This rod carries the neutral current through the transformer's cover, from a copper palm in the oil to the customer's M12 cable lug outside.

Heights from the cover's top:
- Below: a hexagon collar is brazed on from -39 to -27. The 5 mm palm lies against its underside, followed by a 2 mm washer, a 2.5 mm lock washer and a 10.8 mm nut.
- Middle: porcelain with a 14 mm bore. A rubber ring seals on the rod from 58 to 64 and needs a smooth surface.
- Above: the porcelain cap ends at 71. Then come a washer, a nut, a washer, the lug, a washer and a nut; washers are 2 mm and nuts 10.8 mm. Lugs vary in thickness.

It carries 250 A continuously. A fault to neutral reaches 11.4 kA and is cleared upstream in about 1 s. The oil reaches 100 °C; the top stands in the weather. 600 a year.

The M12 lug fixes the diameter, so the metal has to carry the current. An M12 thread has 84 mm², which gives 250 / 84 = 3.0 A/mm². In a fault it is 11,400 / 84 = 136 A/mm², and hot copper then warms by about 136² × 0.027 / 3.45 = 145 K in one second. Brass has nearly four times the resistance and would heat accordingly. I choose copper, turned and threaded M12 at both ends, then tinned with its collar on.

The rod runs from -70 to 125, 195 mm in all. The lower stack ends at -59.3, so the nut is fully engaged. The upper stack takes 27.6 mm above the cap without the lug, which leaves 25 mm for lugs with the last nut still on full thread.

The upper thread stops at 67, above the seal, so the rubber grips a plain shank. The lower one stops at -40, so the collar is brazed on plain rod too. Both tips have a 1.3 mm chamfer to start the nuts.

CAD program (CadQuery, mm):

```python
"""Neutral rod."""

import cadquery as cq

NEUTRAL = {"stem": 12, "rod_top": 125}
LV_ROD_END = -70
COARSE_PITCH = {5: 0.8, 10: 1.5, 12: 1.75, 16: 2}
LEAD_IN = {0.8: 0.6, 1.5: 1.1, 1.75: 1.3, 2: 1.5}

d = NEUTRAL["stem"]
z0 = LV_ROD_END
z1 = NEUTRAL["rod_top"]
lead_in = LEAD_IN[COARSE_PITCH[NEUTRAL["stem"]]]

result = (
    cq.Workplane("XY", origin=(0, 0, z0))
    .circle(d / 2)
    .extrude(z1 - z0)
    .edges("%CIRCLE")
    .chamfer(lead_in)
)
```
